- Function: drives a robot's bend axis from the front end of a hollow drive shaft.
- Datum: the front face of the shaft's ball bearing (30 x 55 x 9); distances run forward.
- Shaft: 30.01 mm to 15 mm forward, then 29.6 mm to its end at 24 mm. Key 4 x 4 x 10 with its middle at 7 mm.
- Mate: 28 teeth, module 1, 20°, shift -0.4, on a line 39 mm away, with teeth from 9 to 24 mm. Ratio 50 : 28.
- In front: another gear turns from 25 mm on, at its own speed.
- Round it: a housing at 27.9 mm radius.
- Load: 21 Nm at peak, both ways. The gear also holds the shaft against its bearing.
- Runs in oil; fitted on the bench. 450 a year.

Only 1 mm lies between this gear and the next, so there is no room for a nut, screw or circlip in front. The gear has to hold itself on the shaft, and is shrunk on.

- The bore is ground to 29.985 mm, 0.025 mm under the shaft. Warmed by 100 K it opens by 30 × 0.0000115 × 100 = 0.035 mm and drops on.
- A 42 mm hub, 14 mm long, rests on the bearing's inner ring. It holds most of the grip and the key, with 4 mm of steel over the keyway.
- The teeth follow from 14 to 24 mm, inside the mate's width. Fifty teeth with a shift of +0.4 match it and make 52.8 mm, 1.5 mm clear of the housing.
- Steel is 16MnCr5, turned, broached, hobbed and case-hardened. The flanks are ground after the bore.

CAD program (build123d, mm):

```python
"""Bend gear. z runs forward along the shaft; the front face of its ball bearing, the brief's datum, lies at z = 603."""

import math
from collections import namedtuple
from build123d import *

FOREARM_LENGTH = 755
LIGHT_PRESS = 0.025
SNUG = 0.01
EDGE, LEAD_IN = 0.5, 0.8
Gear = namedtuple("Gear", "module teeth shift")
BACKLASH = 0.025
BEND_GEAR = Gear(1, 50, 0.4)
SHAFT_BEARING = (30, 55, 9)
Key = namedtuple("Key", "width height length depth")  # DIN 6885 A; depth in the shaft
SHAFT_KEY = Key(4, 4, 10, 2.5)


def polar(radius, angle, centre=(0, 0)):
    return centre[0] + radius * math.cos(math.radians(angle)), centre[1] + radius * math.sin(math.radians(angle))


def outline(*corners):
    """A flat shape through corners (u, v) or (u, v, radius)."""
    points, runs = [Vector(*c[:2]) for c in corners], []
    for k, corner in enumerate(corners):
        at = points[k]
        back, on = (points[k - 1] - at).normalized(), (points[(k + 1) % len(points)] - at).normalized()
        radius, half = sum(corner[2:]), math.radians(back.get_angle(on)) / 2
        reach = radius / math.tan(half)
        runs.append((at + back * reach, at + (back + on).normalized() * (radius / math.sin(half) - radius), at + on * reach) if radius else (at,))
    edges = [Edge.make_three_point_arc(*run) for run in runs if len(run) == 3]
    edges += [Edge.make_line(a[-1], b[0]) for a, b in zip(runs, runs[1:] + runs[:1]) if (a[-1] - b[0]).length > 1e-6]
    return Face(Wire(edges))


def oblong(u0, u1, v0, v1, radius=0):
    return outline((u0, v0, radius), (u1, v0, radius), (u1, v1, radius), (u0, v1, radius))


def point(axis, level, u=0, v=0):
    return Vector(*{"x": (level, u, v), "y": (u, level, v), "z": (u, v, level)}[axis])


def plane(axis, level=0):
    return {"x": Plane.YZ, "y": Plane.XZ, "z": Plane.XY}[axis].shift_origin((0, 0, 0)).offset(-level if axis == "y" else level)


def pad(shape, axis, start, end, draft=0, edge=0, back_edge=0):
    """A sketch extruded from start to end, narrowing by draft, with a radius on the rim of either end."""
    face, way = plane(axis, start) * shape, point(axis, end - start)
    face = face if face.normal_at().dot(way) > 0 else -face
    solid = Solid.extrude_taper(face, way, draft) if draft else Solid.extrude(face, way)
    for radius, level in ((edge, end), (back_edge, start)):
        if radius:
            solid = solid.fillet(radius, [e for e in solid.edges() if all(abs((e @ t).dot(point(axis, 1)) - level) < 1e-3 for t in (0, 0.5, 1))])
    return solid


def rod(diameter, axis, start, end, u=0, v=0):
    return Solid.make_cylinder(diameter / 2, abs(end - start), Plane(point(axis, start, u, v), z_dir=point(axis, end - start)))


def cone(d_start, d_end, axis, start, end, u=0, v=0):
    return Solid.make_cone(d_start / 2, d_end / 2, abs(end - start), Plane(point(axis, start, u, v), z_dir=point(axis, end - start)))


def spun(corners, axis="z", u=0, v=0):
    """A half section, with corners (radius, level) or (radius, level, blend), revolved."""
    seam = Vector(1, 0, 0) if axis == "z" else Vector(0, 0, -1)
    half = Plane(point(axis, 0, u, v), x_dir=seam, z_dir=seam.cross(point(axis, 1))) * outline(*corners)
    return Solid.revolve(half, 360, Axis(point(axis, 0, u, v), point(axis, 1)))


Turned = namedtuple("Turned", "start outside inside sharp tracks", defaults=((), (), ()))


def half_section(piece, edge=EDGE):
    """The corners of a turned piece, anticlockwise from its start, with every outer edge chamfered."""
    def stairs(steps):
        levels = [piece.start] + [level for _, level in steps]
        return [(d / 2, level) for k, (d, _) in enumerate(steps) for level in levels[k:k + 2]]
    inside = stairs(piece.inside or [(0, piece.outside[-1][1])])
    inside = inside[1:] if len(inside) > 2 and inside[0][0] == 0 else inside
    corners, result = stairs(piece.outside) + inside[::-1], []
    if corners[-1][1] != piece.start:
        corners.append((0, piece.start))
    corners = [c for k, c in enumerate(corners) if c[0] or corners[k - 1][0] or corners[(k + 1) % len(corners)][0]]
    for k, here in enumerate(corners):
        back, on = Vector(*corners[k - 1]) - Vector(*here), Vector(*corners[(k + 1) % len(corners)]) - Vector(*here)
        size = min(edge, 0.3 * back.length, 0.3 * on.length)
        if lead := sum(depth for d, level, depth in piece.tracks if (d / 2, level) == here):
            result += [tuple(Vector(*here) + leg.normalized() * lead * (1 if leg.X else 3))[:2] for leg in (back, on)]
        elif here[0] and on.cross(back).Z > 0 and size > 0.1 and not any(abs(2 * here[0] - d) < 1e-6 for d in piece.sharp):
            result += [tuple(Vector(*here) + leg.normalized() * size)[:2] for leg in (back, on)]
        else:
            result.append(here)
    return result


def turned(piece, edge=EDGE):
    return spun(half_section(piece, edge))


def machine(cuts, place=Location()):
    """Takes machined features out of the part being built; slanted ones are given on their own place."""
    for kind, size, axis, top, bottom, spots in cuts:
        inward = math.copysign(1, bottom - top)
        if kind == "pocket":
            tools = [pad(size.moved(Pos(*spot)), axis, top, bottom) for spot in spots]
        elif kind == "sink":
            tools = [cone(size, 2, axis, top, bottom, *spot) for spot in spots]
        elif kind == "seat":
            radius = size / 2
            tools = [spun([(0, top), (radius + LEAD_IN, top), (radius, top + inward * LEAD_IN), (radius, bottom), (0, bottom)], axis, *spot) for spot in spots]
        else:
            tools = [rod(size, axis, top, bottom, *spot) for spot in spots]
        add([tool.moved(place) for tool in tools], mode=Mode.SUBTRACT)


def keyway_reach(key, bore):
    return bore / 2 + key.height - key.depth + 0.3


def keyway(key, bore, start, end):
    """The broached keyway in a hub; it lies toward +x."""
    half = (key.width + SNUG) / 2
    return pad(oblong(0, keyway_reach(key, bore), -half, half), "z", start, end)


PRESSURE_ANGLE = math.radians(20)


def tip_diameter(gear):
    return gear.module * (gear.teeth + 2 + 2 * gear.shift)


def tooth_gaps(gear, start, end):
    """The gaps that a hob leaves between two levels; a tooth points along +x."""
    m, z, shift = gear
    pitch, round_off, sin, cos = m * z / 2, 0.25 * m, math.sin(PRESSURE_ANGLE), math.cos(PRESSURE_ANGLE)
    half_width = lambda depth: math.pi * m / 4 + BACKLASH / 2 - (depth + shift * m) * sin / cos

    def generated(across, depth, slope):
        along = depth * slope
        roll = (along - across) / pitch
        return math.hypot(along, pitch - depth), math.atan2(along, pitch - depth) - roll
    corner_depth = (1.25 - shift) * m - round_off
    corner = half_width(corner_depth) - round_off / cos
    flank = [generated(corner + round_off * math.sin(t), corner_depth + round_off * math.cos(t), math.tan(t)) for t in (0.35, 0.8, 1.05)]
    low, tip = max(flank[-1][0] + 0.15 * m, pitch * cos + 0.1 * m), tip_diameter(gear) / 2 + 0.08 * m
    involute = lambda angle: math.tan(angle) - angle
    for radius in (low + (tip - low) * k / 3 for k in range(4)):
        flank.append((radius, half_width(0) / pitch - involute(PRESSURE_ANGLE) + involute(math.acos(pitch * cos / radius))))
    side = [polar(radius, math.degrees(angle)) for radius, angle in flank]
    points = [(u, -v) for u, v in side[::-1]] + [(pitch - (1.25 - shift) * m, 0)] + side
    gap = Face(Wire([Edge.make_spline([Vector(*p) for p in points]), Edge.make_three_point_arc(points[-1], (tip, 0), points[0])]))
    gap = pad(gap, "z", start - 0.2, end + 0.2)
    return [gap.moved(Rot(0, 0, 360 * (k + 0.5) / z)) for k in range(z)]


def toothed_span(shape, gear):
    """The levels between which a turned blank carries the teeth."""
    levels = [shape.start] + [level for _, level in shape.outside]
    return next(levels[k:k + 2] for k, (d, _) in enumerate(shape.outside) if d == tip_diameter(gear))


def key_bore(shape):
    return min(d for d, _ in shape.inside)


WRIST_FACE = FOREARM_LENGTH - 152
OUTER_END = SHAFT_BEARING[0]
OUTER_TO = 627
BEND_HUB = 42
BEND_GEAR_SHAPE = Turned(WRIST_FACE, [(BEND_HUB, 617), (tip_diameter(BEND_GEAR), OUTER_TO)], [(OUTER_END + SNUG - LIGHT_PRESS, OUTER_TO)], [tip_diameter(BEND_GEAR)])
shape = BEND_GEAR_SHAPE
cuts = ()
gear = BEND_GEAR
key = SHAFT_KEY

with BuildPart() as piece:
    add(turned(shape))
    machine(cuts)
    if key:
        add(keyway(key, key_bore(shape), shape.start, shape.outside[-1][1]), mode=Mode.SUBTRACT)
    if gear:
        add(tooth_gaps(gear, *toothed_span(shape, gear)), mode=Mode.SUBTRACT, clean=False)

result = piece.part
```
